- Six a year, each turning a muscle cord round a corner in a robot's skeleton.
- The cord is braided polyethylene, 1.5 mm thick. It moves at up to 38 mm/s, to and fro.
- Worst load: 313 N in the cord, turned through nearly 150°, which puts about 600 N on the pin.
- The pin is the steel shoulder of a screw, 6 mm in diameter.
- The pulley stands in a nylon fork with a gap of 6 mm. The fork's closed side is a round wall 9.8 mm from the pin's axis. In four of the six this wall lies over the cord; in the other two it lies behind the pulley, and the fork is open toward the cord.
- The cord goes slack at times, and must not slip off or wedge beside the pulley.
- Dry indoor air, some dust, little care.

A slack cord must find no gap to fall into. At 18 mm across, the pulley comes within 0.8 mm of the fork's round wall, about half the cord's thickness. At 5.2 mm wide it leaves 0.8 mm of side play in all, so the cord can't wedge there either.

In the two forks that open toward the cord, the wall lies behind the pulley, and a slack cord can slip off over the rims. So I ask the forks' designer to draw the cheeks of those two out to 15 mm from the pin's axis on the open side, and to give them a 3 mm steel cross pin 11.3 mm from that axis, put in after the pulley. It passes the rims at 11.3 - 1.5 - 9 = 0.8 mm, as the wall does in the other four. Without it, nothing in those two forks keeps a slack cord in the groove. The pulley is the same in all six.

The groove is a half circle of 1.8 mm radius. The 1.5 mm cord lies wholly below the rims and bends on a 7.2 mm radius.

I turn it from brass bar, because brass runs on the steel shoulder without a separate bearing. The pressure is 600 N / (6 x 5.2 mm) = 19 MPa, at about 45 rpm. The bore is 6.2 mm, for free running. Bore, groove and faces are all cut in one clamping, so the groove runs true, and the pulley is then parted off.

CAD program (CadQuery, mm):

```python
"""Pulley."""

import cadquery as cq

PULLEY_D = 18
PULLEY_BORE = 6.2
PULLEY_WIDTH = 5.2
PULLEY_GROOVE = 1.8

r, middle = PULLEY_D / 2, PULLEY_WIDTH / 2
result = (
    cq.Workplane("XZ")
    .moveTo(r, middle + PULLEY_GROOVE)
    .lineTo(r, PULLEY_WIDTH)
    .lineTo(PULLEY_BORE / 2, PULLEY_WIDTH)
    .lineTo(PULLEY_BORE / 2, 0)
    .lineTo(r, 0)
    .lineTo(r, middle - PULLEY_GROOVE)
    .threePointArc((r - PULLEY_GROOVE, middle), (r, middle + PULLEY_GROOVE))
    .close()
    .revolve(360, (0, 0, 0), (0, 1, 0))
)
```
